Rear shell of a wall-hung leak sensor, indoors, 0–55 °C, IPX5; 50,000 a year. Millimetres: x from centreline, y up from the lowest point, z from the wall.

- Cover: 65.9 x 117.1; gasket 1 wide, 1.5 inside its edge; 2.2 screws at x ±23.5, y 20/97, and (-23.5, 61), (23.5, 44).
- Board: z 10.4–12.
- Cells: two 14.5x50.5, x ±7.4, y 61, plus down; 6 mm contacts, plus over the lower end wall, minus through the upper; reversed cells mustn't touch plus.
- Door: 39x61.4 at y 61, z 2.2–5.1; tabs left at y 50/72, latch right; its foam liner seals round the cell bay at z 5.55.
- Wall plate: hooks at x ±22.7–27.6, tops y 34/90, lift 5; nub (-6, 19.5); lug (11.9, 19.8) above an M3 lock screw.
- From below: USB socket x 0, z 13.6, plug body 12.35x6.5; 10.4 grommet x -16.2, z 13, pulling 50 N.
- Left wall: 7.2 buttons at y 50/72, z 13.6.

So many interfaces in one sealed shell call for an injection moulding. PC-ABS V0 is tough and flame-rated, which suits a case with cells in it. The floor is 2 thick, inner walls 1.6, draft about 1°.

The bay, 29.5 x 51.5 at its ceiling, leaves 0.5 across two cells. Ribs beside each plus contact stand about 0.8 out, so a reversed cell's flat end stops short of the metal. A 0.45 ramp leads the cell's tip over the contact's end.

The slots and button holes in the flanks and the three bores in the lower end point straight out, so three slides form them. Each hook slot is 9.8 long: a 4.5 hook, 5 of lift and 0.3 of clearance. Its ledge, with its face at z 3.8, goes behind the hook's lip.

Around the cable the lower wall is solid up to y 7.7. That gives the grommet a flat seat inside to take the 50 N. The outer rim stands beyond the gasket ledge and shields the seal from direct jets.

The part in CadQuery (millimetres):

```python
"""Housing."""

import math
import cadquery as cq

LENGTH, WIDTH, DEPTH = 117.1, 65.9, 26.0
TOP_R, TOP_CORNER, LOW_CORNER, VEE = 120, 8, 9.5, 7
CROWN, RIDGE = 4, 6  # the front's fall to each side, and its slope at the ridge's sharp end
BACK, FLOOR, WEB = 2, 2, 1.6  # plate, housing floor and inner walls
DRAFT, SHUT_OFF, PLAY, CLEAR = 1, 3, 0.2, 0.3  # degrees; a moulded fit's play, and room where pieces pass
OUTSIDE = [(24, 0, 0, 2), (20, 0.1, 0.15, 10), (16, 0.25, 0.4, 25), (12, 0.55, 1, 50), (8.5, 1.1, 2.1, 85), (5.5, 2.3, 4.1, 115), (3.2, 4.4, 7, 130), (BACK, 7.3, 10.4, 130)]
INSIDE = [(25, 2.55, 2.55, 2), (20, 2.65, 2.7, 10), (16, 2.75, 2.9, 25), (12.4, 2.9, 3.3, 50), (9.2, 3.3, 4.2, 80), (6.7, 4.2, 5.7, 105), (4.9, 5.7, 8, 115), (BACK + FLOOR, 8, 11, 120)]
COVER, SEAM = 2.3, 0.1
LIP = 1.05
GLAND = 1.4
BOARD_Z = 10.4
BOARD_T = 1.6
BOARD_FACE = BOARD_Z + BOARD_T
SCREW_X = 23.5
BOARD_SCREWS = [*((x, y) for y in (20, 97) for x in (-SCREW_X, SCREW_X)), (-SCREW_X, 61)]
SIDE_SCREW = (SCREW_X, 44)  # beside the latch, where a spacer stands for the board
SCREWS = [*BOARD_SCREWS, SIDE_SCREW]
CLEAR_D = 2.7
WELL_D = 5.3
RESTS = [(0, 14), (0, 102)]
RECESS_W, RECESS_H, RECESS_Y = 14.6, 8.2, 3  # clears a USB Type-C plug body of 12.35 x 6.5
USB_W = 8.94
USB_H = 3.2
PORT_Z = BOARD_FACE + USB_H / 2
SEAL_GAP = 0.8
LEAD_X = -16.2
LEAD_Z = 13
GROMMET_D = 10.4
FLANGE_Y = 7.7
FLANGE_W = 15
FLANGE_T = 2.5
FLANGE_FRONT = 6.4
FLANGE_REAR = 5.6
LOCK_X, LOCK_Z, LOCK_BORE, LOCK_Y = 11.9, 9, 6, 7.4
LOCK_L = 12
INSERT_D = 4
INSERT_L = 4
CLIP_D = 4.5
NOTCH_X, NOTCH_W, NOTCH_Y, NOTCH_Z = 22, 7.6, 7.8, 7
CELL_D = 14.3
CELL_X = 7.4
BAY_Y, BAY_W, BAY_L, BAY_Z, TROUGH_R = 61, 29.5, 51.5, 18.7, 7
SHOULDER, SHOULDER_X, RIB = 0.8, 4, 1  # the shoulders keep a reversed cell off the plus contact
RAMP_W, RAMP_H, RAMP_Z, RAMP_SINK = 2, 0.45, 7.5, 0.1  # a ramp leads each cell's pip over the end of its plus plate
RAMP_Y = BAY_Y - BAY_L / 2 - (BAY_Z - RAMP_Z) * math.tan(math.radians(DRAFT))  # the wall's face under the crest
STRIP_W = 6
DOOR_W = 39
DOOR_L = 61.4
DOOR_R = 4
LAND_Z, LEDGE_Z, SLOT_Z = 5.55, 3.8, 6.4  # the liner's seat; ledges and slots that take tabs, latch and hooks
TABS = (BAY_Y - 11, BAY_Y + 11)
TAB_W = 6.5
LATCH_W = 18
LATCH_Z = 15
LATCH_X = (18.3, 22.4)
CATCH_X = 24
NAIL_W = 10
PLATE_LOW = 18
HOOKS = (34, 90)
HOOK_L = 4.5
HOOK_X = 22.7
POST_X = 24.9
LIFT = 5
LUG_Y = LOCK_Y + LOCK_L + 2 * PLAY
LUG_W = 6
LUG_L = 4.6
DETENT_X = -6
NUB_Y, NUB_W, NUB_H = PLATE_LOW + 1.5, 8, 0.6
BUTTONS = (50, 72)
CAP_X = -32.45
CAP_D = 7.2
CAP_FLANGE = 0.9
CAP_HOLE = 5.6
CAP_NECK = 1.5


def slope(degrees):
    return math.tan(math.radians(degrees))


def outline(side=0, low=None, point=2):
    """The case seen from the front, set in at sides and top by side and at the lower end by low."""
    low, half = side if low is None else low, WIDTH / 2 - side
    foot, head = low + half * slope(VEE), LENGTH - TOP_R + math.sqrt((TOP_R - side) ** 2 - half**2)
    wire = (
        cq.Workplane()
        .moveTo(-half, head)
        .lineTo(-half, foot)
        .lineTo(0, low)
        .lineTo(half, foot)
        .lineTo(half, head)
        .threePointArc((0, LENGTH - side), (-half, head))
        .close()
        .val()
    )
    face = cq.Face.makeFromWires(wire)
    for level, radius in ((2, TOP_CORNER - min(side, 4)), (1, LOW_CORNER - min(side, 4)), (0, point)):
        face = face.fillet2D(radius, cq.Workplane(obj=face).vertices(f">>Y[{level}]").vals())
    return face.outerWire()


def tub(rows):
    return cq.Solid.makeLoft([outline(*row).moved(cq.Location((0, 0, z))) for z, *row in rows])


def before(depth, reach=2):
    """All that lies before a surface depth behind the front: a ridge at the lower end that fades into an arc at the top."""
    top, half = DEPTH - depth, WIDTH / 2 + reach
    ends = []
    for y in (-reach, LENGTH + reach):
        ridge = slope(RIDGE) * (1 - y / LENGTH)
        fall = ridge * half + (CROWN - ridge * WIDTH / 2) * (2 * half / WIDTH) ** 2
        ends.append(
            cq.Workplane("XZ", origin=(0, y, 0))
            .moveTo(0, top)
            .bezier([(half / 2, top - ridge * half / 2), (half, top - fall)], includeCurrent=True)
            .lineTo(half, 2 * DEPTH)
            .lineTo(0, 2 * DEPTH)
            .close()
            .val()
        )
    return cq.Workplane(obj=cq.Solid.makeLoft(ends, True)).mirror("YZ", union=True)


def peg(width, length, corner, height, arch=0, taper=DRAFT):
    """A drafted block with its tip, width x length, at z = 0 and its foot below; arch rounds the tip's long edges."""
    grow = height * slope(taper)
    if width == length == 2 * corner:
        return cq.Solid.makeCone(corner + grow, corner, height, cq.Vector(0, 0, -height))
    foot = cq.Workplane(origin=(0, 0, -height))
    foot_w, foot_l = width + 2 * grow, length + 2 * grow
    if length == 2 * corner:
        foot = foot.slot2D(foot_w, foot_l)
    elif corner:
        foot = foot.placeSketch(cq.Sketch().rect(foot_w, foot_l).vertices().fillet(corner + grow))
    else:
        foot = foot.rect(foot_w, foot_l)
    block = foot.extrude(height, taper=taper)
    if arch:
        block = block.edges(">Z").edges("<X or >X").fillet(arch)
    return block.val()


def pin(diameter, height, taper=DRAFT):
    return peg(diameter, diameter, diameter / 2, height, taper=taper)


def nub(width, grow=0):
    """The detent's ridge along x, with flanks at 45 degrees; grown, its groove."""
    half, height = (3 * NUB_H + 6 * grow) / 2, NUB_H + grow
    return (
        cq.Workplane("YZ")
        .polyline([(-half, 0), (half, 0), (half - height, height), (height - half, height)])
        .close()
        .extrude(width / 2, both=True)
        .val()
    )


def nub_grooves():
    """In the housing's back, at both ends of the lift."""
    return [nub(NUB_W + 1.5, SEAM).moved(cq.Location((DETENT_X, y, BACK))) for y in (NUB_Y, NUB_Y - LIFT)]


def from_below(x, y, z):
    return cq.Location((x, y, z), (-90, 0, 0))


def from_side(side, x, y, z):
    return cq.Location(cq.Plane((side * x, y, z), (0, 1, 0), (-side, 0, 0)))


def back_pockets(wall=0):
    """Cell bay, door recess, latch well, lug pocket, notch and screw wells; with wall, the skin round them."""
    lug_low, lug_top = LOCK_Y + INSERT_L, LUG_Y + LUG_L + 2 * PLAY
    pockets = [  # x, y, z of the floor; width, length, corner radius, arch
        (0, BAY_Y, BAY_Z, BAY_W, BAY_L, 0, TROUGH_R),
        (0, BAY_Y, LAND_Z, DOOR_W + 2 * PLAY, DOOR_L + 2 * PLAY, DOOR_R + PLAY, 0),
        ((LATCH_X[0] + CATCH_X - CLEAR) / 2, BAY_Y, LATCH_Z + 2 * PLAY, CATCH_X - LATCH_X[0] - PLAY / 2, LATCH_W + 2 * PLAY, 0, 1.5),
        (LOCK_X, (lug_low + lug_top) / 2, LOCK_Z + CLIP_D / 2 + CLEAR, LUG_W + 4 * PLAY, lug_top - lug_low, 0.5, 0),
        (LOCK_X, lug_low - 0.6, LOCK_Z - INSERT_D / 2 - WEB, LUG_W - 1, 4, 0.5, 0),  # cores out the lock screw's boss
        (NOTCH_X, NOTCH_Y / 2, NOTCH_Z, NOTCH_W, NOTCH_Y, 0.5, 0),
        *[(x, y, BOARD_Z - WEB, WELL_D, WELL_D, WELL_D / 2, 0) for x, y in SCREWS]]
    return [
        peg(w + 2 * wall, l + 2 * wall, r and r + wall, z + wall, arch and arch + wall).moved(cq.Location((x, y, z + wall)))
        for x, y, z, w, l, r, arch in pockets
    ]


def side_slots(side):
    """Slots in one flank: x of the floor, y, length, lowest z."""
    length = HOOK_L + LIFT + CLEAR
    hooks = [(HOOK_X - CLEAR, y - length / 2, length, 0) for y in HOOKS]
    door = [(CATCH_X - 1, BAY_Y, LATCH_W + 2 * CLEAR, LEDGE_Z)] if side > 0 else [(DOOR_W / 2 - 0.5, y, TAB_W + 2 * CLEAR, LEDGE_Z) for y in TABS]
    return hooks + door


def side_openings(side, reach=25):
    """What one flank's slide forms: hook slots with their ledges, and the door's slots; buttons on the left, the nail's gap on the right."""
    ledge = (
        cq.Workplane(origin=(0, 0, -2 * LEDGE_Z))
        .box(4, HOOK_L + 1, 2 * LEDGE_Z, centered=(True, True, False))
        .faces("<Y")
        .edges()
        .chamfer(0.6)  # leads the hook in
    )
    steel = cq.Workplane()
    for x, y, length, low in side_slots(side):
        steel = steel.union(peg(length, SLOT_Z - low, 0, reach).moved(from_side(side, x, y, (low + SLOT_Z) / 2)))
    for y in HOOKS:
        steel = steel.cut(ledge.translate((side * (POST_X - CLEAR - 2), y - HOOK_L / 2 + 0.5, LEDGE_Z)))
    if side > 0:
        steel = steel.union(peg(NAIL_W, LAND_Z, 0, reach).moved(from_side(side, CATCH_X - 0.5, BAY_Y, LAND_Z / 2)))
    for y in BUTTONS if side < 0 else ():
        seat = from_side(side, -CAP_X - CAP_FLANGE, y, PORT_Z)
        steel = steel.union(pin(CAP_D + SEAM, reach).moved(seat))
        steel = steel.union(cq.Solid.makeCylinder(CAP_HOLE / 2, CAP_NECK + 1).moved(seat))
    return steel


def end_openings(reach=25):
    """What the lower end's slide forms: USB port, grommet bore and lock screw bore."""
    port = (
        cq.Workplane(obj=peg(RECESS_W, RECESS_H, RECESS_H / 2, reach))
        .edges(">Z")
        .fillet(0.6)
        .union(cq.Workplane().slot2D(USB_W + 2 * SEAL_GAP, USB_H + 2 * SEAL_GAP).extrude(WEB + 1))
    )
    lock = from_below(LOCK_X, LOCK_Y, LOCK_Z)
    return (
        cq.Workplane(obj=port.val().moved(from_below(0, RECESS_Y, PORT_Z)))
        .union(pin(GROMMET_D + SEAM, reach).moved(from_below(LEAD_X, FLANGE_Y + 0.5, LEAD_Z)))
        .union(pin(LOCK_BORE, reach).moved(lock))
        .union(cq.Solid.makeCylinder(INSERT_D / 2, INSERT_L + 1).moved(lock))
    )


def bay_end(end):
    """The frame of one end of the bay: y outward from the wall's inner face, z from the floor's outer face."""
    return cq.Location((0, BAY_Y + end * BAY_L / 2, BAY_Z + WEB), (0, 0, 90 - 90 * end))


def leaf_slots():
    """The bay's upper wall is open behind each minus leaf."""
    blade = peg(STRIP_W + 2 * CLEAR, 2 * WEB - PLAY, 0, CELL_D, taper=SHUT_OFF)
    return [blade.moved(cq.Location((x, BAY_Y + BAY_L / 2 + WEB, LAND_Z + WEB), (0, 180, 0))) for x in (-CELL_X, CELL_X)]


def ramp_cores():
    """The steel that forms each ramp's back, through the contact's window; it leaves a shallow groove behind the plus plate."""
    blade = peg(RAMP_W + 2 * CLEAR, 2, 0, CELL_D, taper=SHUT_OFF).moved(cq.Location((0, -1, 0)))
    return [blade.moved(cq.Location((x, RAMP_Y - RAMP_SINK, RAMP_Z), (180 + DRAFT - SHUT_OFF, 0, 0))) for x in (-CELL_X, CELL_X)]


bay, *pockets = back_pockets()

room = cq.Workplane(obj=tub(INSIDE).cut(*back_pockets(WEB)).clean())
for side in (-1, 1):
    for x, y, length, _ in side_slots(side):
        room = room.cut(peg(16, length + 2 * WEB, 1, SLOT_Z).moved(cq.Location((side * (x - WEB + 8), y, SLOT_Z + WEB))))
for x, y, z, width, height in (
    (0, RECESS_Y + WEB, PORT_Z, RECESS_W + 2.6, RECESS_H + 2.6),
    (LEAD_X, FLANGE_Y - SEAM, LEAD_Z, FLANGE_W, 2 * FLANGE_FRONT),
    (LOCK_X, LOCK_Y + INSERT_L - 0.5, LOCK_Z, LOCK_BORE + 2.6, LOCK_BORE + 2.6),
):
    room = room.cut(peg(width, y, 0, z + height / 2, height / 2 - 0.5).moved(cq.Location((x, y / 2, z + height / 2))))
for x in (LEAD_X - 2.5, LEAD_X + 2.5):  # the grommet's flange lies on these ribs, one way round
    room = room.cut(peg(RIB, 2 * FLANGE_T, 0, 4).moved(cq.Location((x, FLANGE_Y + 0.5, LEAD_Z - FLANGE_REAR - PLAY))))
for x, y in RESTS:
    room = room.cut(peg(5, RIB, RIB / 2, BOARD_Z - BACK).moved(cq.Location((x, y, BOARD_Z))))
room = room.cut(pin(WELL_D, BOARD_T + 1).moved(cq.Location((*SIDE_SCREW, BOARD_FACE))))
room = room.cut(peg(2 * WEB, LATCH_W + 3, 0, LATCH_Z - LAND_Z).moved(cq.Location((BAY_W / 2 + WEB, BAY_Y, LATCH_Z + 0.5))))  # bay and latch well share a wall

cell_room = cq.Workplane(obj=bay)
for cell in (-CELL_X, CELL_X):
    for x in (cell - SHOULDER_X, cell + SHOULDER_X):
        shoulder = peg(RIB, 2 * SHOULDER - 0.3, 0, CELL_D, taper=0.7)
        cell_room = cell_room.cut(shoulder.moved(cq.Location((x, BAY_Y - BAY_L / 2, LAND_Z + 1), (0, 180, 0))))
for y in (BAY_Y - BAY_L / 4, BAY_Y + BAY_L / 4):
    cell_room = cell_room.cut(peg(BAY_L / 4, RIB, RIB / 2, 4).moved(cq.Location((0, y, BAY_Z - 3), (0, 180, 90))))

housing = (
    cq.Workplane(obj=tub(OUTSIDE).cut(room.val(), cell_room.val(), *pockets).clean())
    .cut(cq.Workplane(obj=outline(LIP)).toPending().extrude(DEPTH + 1).intersect(before(COVER + GLAND)))
    .cut(before(COVER + SEAM))
    .cut(side_openings(-1))
    .cut(side_openings(1))
    .cut(end_openings())
)
for steel in (*leaf_slots(), *ramp_cores(), *nub_grooves()):
    housing = housing.cut(steel)

ramp = (
    cq.Workplane("YZ")
    .polyline([(RAMP_Y - 2 * RAMP_SINK, LAND_Z), (RAMP_Y + RAMP_H, RAMP_Z), (RAMP_Y - 2 * RAMP_SINK, RAMP_Z + RAMP_H + 2 * RAMP_SINK)])
    .close()
    .extrude(RAMP_W / 2, both=True)
)
for x in (-CELL_X, CELL_X):
    housing = housing.union(ramp.translate((x, 0, 0)))

housing = housing.cut(
    cq.Workplane(origin=(0, 0, BOARD_FACE)).pushPoints(SCREWS).circle(CLEAR_D / 2).extrude(-(BOARD_T + WEB + 1))
)

window = (
    cq.Workplane("YZ")
    .polyline([(0, -3), (0, -0.7), (1.2, 0.5), (-3.4, 0.5), (-3.4, -3)])
    .close()
    .extrude(STRIP_W / 2 + CLEAR, both=True)
    .val()
)
for end in (-1, 1):  # windows for the contacts, chamfered under their bends
    for x in (-CELL_X, CELL_X):
        housing = housing.cut(window.moved(bay_end(end) * cq.Location((x, 0, 0))))

result = housing
```
